A robot's forearm has to be fixed to the output of its roll joint. Once the forearm is on, no driver reaches the joint from the front, yet our workshop must be able to take the forearm off. Please design the piece between them.

z = 0 is the joint's output face, z toward the forearm.
- Output: 59.88 across, with eight M3 threads 5 deep on a 53 circle from 22.5°, and a 3 mm locating pin at 11.25° that stands out 3.5. The cable way in the middle must stay open to 42 mm.
- Forearm: bore 64 from z = 0, inner shoulder at z = 12.5, wall 6 thick. It has eight countersunk M4 holes from outside at z = 5.1, from 0°.

Peak torque is 55 N m, with a tilting moment of about 35 N m. 200 a year.

The answer is a ring that is screwed to the joint first and to the forearm afterwards, from the side.

It is turned from 7075-T6, a hard alloy that suits threads which are undone at each service. Outside it measures 63.96 for the 64 bore, and its 12.5 length fills the forearm's socket. A rim bored to 60 reaches 2 mm back over the 59.88 output and centres on it within 0.06.

Eight M3 screws stand in counterbores 7.5 deep, with 5 mm of metal under their heads, so nothing projects. The locating pin enters a close hole and shares the torque.

Eight radial M4 threads run right through the ring's 10.8 wall. At 32 mm radius, 55 N m is about 215 N on each screw. They sit halfway between the axial screws, so the holes don't meet. The 42.4 bore leaves the cable way open.

CAD program (CadQuery, mm):

```python
"""Roll adapter. z = 0 is the joint's seat on its link; the output face, the brief's z = 0, lies at z = 23 here."""

import cadquery as cq

SLIP = 0.04
EDGE = 0.3
POINT = 0.3  # a drill's point, as a share of its diameter
BEARING_FLOOR = 2
CAP_HEIGHT = 5
PILOT = 2
LINK_SCREWS = 8
PIN_D, PIN_HEAD = 3, 3.5
PIN_PLAY = 0.02
M3_CLEAR, M3_HEAD_ROOM = 3.4, 6.2
M4 = 4

# The joint's sizes and the heights that follow from them
bearing_bore, bearing_width = 30, 10
ring_d, ring_flange, ring_circle = 60, 5, 53
bearing_top = BEARING_FLOOR + bearing_width
neck = bearing_bore + 8  # the seal runs here
ring_top = bearing_top + CAP_HEIGHT + 1 + ring_flange
opening = neck + 4.4

ROLL_D = 64
ROLL_LENGTH = 12.5
ROLL_SCREWS = 8
ROLL_TOP = ring_top + ROLL_LENGTH

# Turned ring: opening and pilot inside, edges broken
outer_r, opening_r, pilot_r = (ROLL_D - SLIP) / 2, opening / 2, ring_d / 2
bottom = ring_top - PILOT
adapter = (
    cq.Workplane("XZ")
    .polyline([
        (outer_r - EDGE, ROLL_TOP),
        (outer_r, ROLL_TOP - EDGE),
        (outer_r, bottom + EDGE),
        (outer_r - EDGE, bottom),
        (pilot_r + EDGE, bottom),
        (pilot_r, bottom + EDGE),
        (pilot_r, ring_top),
        (opening_r + EDGE, ring_top),
        (opening_r, ring_top + EDGE),
        (opening_r, ROLL_TOP - EDGE),
        (opening_r + EDGE, ROLL_TOP),
    ])
    .close()
    .revolve(360, (0, 0), (0, 1))
)

# Screws into the link's ring
adapter = (
    adapter.faces(">Z")
    .workplane(origin=(0, 0, ROLL_TOP))
    .polarArray(ring_circle / 2, 180 / LINK_SCREWS, 360, LINK_SCREWS)
    .cboreHole(M3_CLEAR, M3_HEAD_ROOM, ROLL_LENGTH - ring_flange)
)

# The hole that takes a diamond pin's head
pin_hole_d, pin_depth = PIN_D + PIN_PLAY, PIN_HEAD + 1
pin_hole = (
    cq.Workplane("XZ", origin=(ring_circle / 2, 0, ring_top))
    .polyline([
        (0, 0),
        (pin_hole_d / 2, 0),
        (pin_hole_d / 2, pin_depth),
        (0, pin_depth + POINT * pin_hole_d),
    ])
    .close()
    .revolve(360, (0, 0), (0, 1))
    .rotate((0, 0, 0), (0, 0, 1), 90 / LINK_SCREWS)
)
adapter = adapter.cut(pin_hole)

# Radial tapped holes, through the wall
thread = (ROLL_D - opening) / 2 + 0.3
roll_hole = (
    cq.Workplane("YZ", origin=(ROLL_D / 2 - thread, 0, ring_top + 5.1))
    .circle(M4 / 2)
    .extrude(thread)
)
for k in range(ROLL_SCREWS):
    adapter = adapter.cut(roll_hole.rotate((0, 0, 0), (0, 0, 1), 360 * k / ROLL_SCREWS))

result = adapter
```
